We need a support for one long edge of three equipment trays in the middle bay of a carrier robot. Heights are from the floor, x from the middle of the bay, y from the robot's middle line.

- An upright steel web has its inner face at y 201.5. The bay is 695 mm long between its end walls.
- A window in the web, 564 mm long, has its top edge at 197.
- The trays' undersides lie at 202 and their edges at y 180. Their 5.5 mm holes for M4 screws are at y 168 and x ±86, ±112 and ±330.
- A 42 kg battery slides out beneath, through the window. Its top is at 193.

The trays put about 50 N on this support. If the battery is drawn too far without a trolley, its tail presses up with about 350 N. The place is dry and indoors. We need 300 a year.

There are 9 mm between battery and trays, which suits a flat strip with one edge against the web. I use 5 mm S355, laser-cut and welded to the web. Its underside at 197 is level with the window's top edge, 4 mm above the battery, so the strip also stiffens that edge and holds the battery's tail down.

It is 45 mm wide. That reaches 11.5 mm past the screw line and puts 23.5 mm under each tray. If the battery's 350 N acts at the free edge on only 50 mm of length, the stress is 6 x 350 x 45 / (50 x 5²) = 76 MPa, which S355 carries easily.

At 691 mm long it leaves 2 mm at each end for fitting. The six holes are tapped M4, so the trays are screwed down from above, with no nuts over the battery.

The part in build123d (millimetres):

```python
"""Tray bearer. It also holds the battery down while it is drawn. Here z = 0 is its underside, which lies 197 above the floor."""

from build123d import *

def corners_of(length, width, x=0, y=0):
    return [(x + i * length / 2, y + j * width / 2) for i in (-1, 1) for j in (-1, 1)]


GROUND = 30
RAIL_Y = 204
PLATE = 5
BASE_Z = GROUND + PLATE
BAY_X = 347.5  # the bulkheads' inner faces
WEB_IN = RAIL_Y - PLATE / 2
BEARER_Z = 197
BEARER_W = 45
TRAY_T = 3
TRAY_SCREW_Y = 168
TRAY_Z = BEARER_Z + PLATE + TRAY_T
TRAY_X, TRAY_L, MIDDLE_L, TRAY_SCREW_IN = 221, 242, 196, 12
EAST = (1, 0, 0)
WEST = (-1, 0, 0)
NORTH = (0, 1, 0)
SOUTH = (0, -1, 0)
UP = (0, 0, 1)
PLUG_L = 10


def plugs(size, way, height, **spots):
    """A row of plugs on one face of a case; each spot is (place along the face, cable diameter). On the top face, height is the row's x."""
    reach = [size[0] / 2 + PLUG_L, size[1] / 2 + PLUG_L, size[2] + PLUG_L]
    tip = lambda s: (way[0] * reach[0], s, height) if way[0] else (s, way[1] * reach[1], height) if way[1] else (height, s, reach[2])
    return {name: (tip(s), way, d) for name, (s, d) in spots.items()}


def unit_of(place, size, screws, *rows):
    return {"place": place, "size": size, "screws": screws, "plugs": {name: plug for row in rows for name, plug in row.items()}}


CONTROLLER = unit_of(Pos(-265, 65, TRAY_Z), size := (120, 160, 30), corners_of(80, 176),
                     plugs(size, EAST, 15, power=(-65, 6), ethernet=(-45, 6), safety=(-25, 5), lights=(-5, 5), speaker=(15, 4), battery=(35, 5), payload=(55, 6)),
                     plugs(size, UP, 30, front_can=(55, 5), rear_can=(-20, 5), charger=(-50, 4)))
SAFETY = unit_of(Pos(-260, -100, TRAY_Z), size := (130, 110, 25), [(-73, -28), (73, 28)],
                 plugs(size, EAST, 15, power=(-40, 5), brakes=(-15, 5), contactor=(15, 4), controller=(40, 5)),
                 plugs(size, UP, 50, rear_drives=(-40, 5), rear_speed=(-15, 5), rear_angle=(15, 4), rear_scanner=(40, 6)),
                 plugs(size, UP, 15, rear_edge=(-40, 4), reset=(-15, 4), far_edge=(15, 4), rear_stop=(40, 5)),
                 plugs(size, UP, -15, front_scanner=(-40, 6), front_stop=(-15, 5), front_drives=(40, 5)),
                 plugs(size, UP, -50, front_edge=(-40, 4), near_edge=(-15, 4), front_angle=(15, 4), front_speed=(40, 5)))
BRAKE_RELAY = unit_of(Pos(55, -100, TRAY_Z), size := (50, 90, 25), [(0, -53), (0, 53)],
                      plugs(size, WEST, 15, safety=(-30, 5)), plugs(size, UP, 0, rear=(-30, 5), front=(-10, 5), release=(10, 4), power=(30, 5)))
SWITCH = unit_of(Pos(-50, -100, TRAY_Z), size := (60, 90, 28), [(0, -53), (0, 53)],
                 plugs(size, WEST, 15, front_scanner=(-30, 6), controller=(10, 6), wireless=(30, 6)), plugs(size, UP, 0, rear_scanner=(-30, 6), power=(25, 4)))
WIRELESS = unit_of(Pos(-50, 15, TRAY_Z), size := (60, 80, 28), [(0, -48), (0, 48)],
                   plugs(size, WEST, 15, ethernet=(-25, 6)), plugs(size, UP, 0, power=(-25, 4), far_antenna=(25, 3), near_antenna=(5, 3)))
PAYLOAD_SOCKET = unit_of(Pos(-65, 120, TRAY_Z), size := (50, 40, 40), [(0, -28), (0, 28)], plugs(size, NORTH, 15, data=(-14, 6)), plugs(size, EAST, 15, power=(0, 6)))
MAIN_FUSE = unit_of(Pos(200, -115, TRAY_Z), size := (40, 70, 50), [(-28, 22), (28, -22)],
                    plugs(size, SOUTH, 40, battery=(0, 10)), plugs(size, EAST, 15, contactor=(10, 10)), plugs(size, WEST, 15, converter=(-15, 5)))
CONTACTOR = unit_of(Pos(200, -10, TRAY_Z), size := (50, 50, 56), [(0, -33), (0, 33)],
                    plugs(size, EAST, 15, fuse=(0, 10)), plugs(size, WEST, 15, bus=(0, 10)), plugs(size, WEST, 42, coil=(0, 4)))
BUS_BLOCK = unit_of(Pos(245, 95, TRAY_Z), size := (140, 50, 52), [(-15, -33), (15, 33)],
                    plugs(size, SOUTH, 40, minus=(15, 10), rear_traction=(50, 10)), plugs(size, NORTH, 40, rear_steering=(45, 8), converter=(-45, 5)),
                    plugs(size, WEST, 40, front_traction=(13, 10), front_steering=(-13, 8)), plugs(size, WEST, 15, plus=(0, 10)))
CONVERTER = unit_of(Pos(-155, 270, BASE_Z), size := (150, 70, 40), corners_of(166, 56),
                    plugs(size, EAST, 25, plus=(-16, 5), minus=(-3, 5), output=(14, 7)))
CHARGE_SWITCH = unit_of(Pos(195, 265, BASE_Z), size := (80, 70, 80), [(-48, 25), (48, -25)],
                        plugs(size, EAST, 65, plate=(10, 10)), plugs(size, UP, 5, battery=(-20, 10)), plugs(size, UP, -25, coil=(-20, 4)))
TRAYS = {"control": (-TRAY_X, TRAY_L, [CONTROLLER, SAFETY]), "network": (0, MIDDLE_L, [SWITCH, WIRELESS, PAYLOAD_SOCKET, BRAKE_RELAY]),
         "power": (TRAY_X, TRAY_L, [MAIN_FUSE, CONTACTOR, BUS_BLOCK])}


def tray_screws(length):
    return corners_of(length - 2 * TRAY_SCREW_IN, 2 * TRAY_SCREW_Y)


with BuildPart() as bearer:
    with BuildSketch():
        with Locations((0, WEB_IN)):
            Rectangle(2 * BAY_X - 4, BEARER_W, align=(Align.CENTER, Align.MAX))
        with Locations(*[(x + u, v) for x, length, _ in TRAYS.values() for u, v in tray_screws(length) if v > 0]):
            Circle(4 / 2, mode=Mode.SUBTRACT)
    extrude(amount=PLATE)

result = bearer.part
```
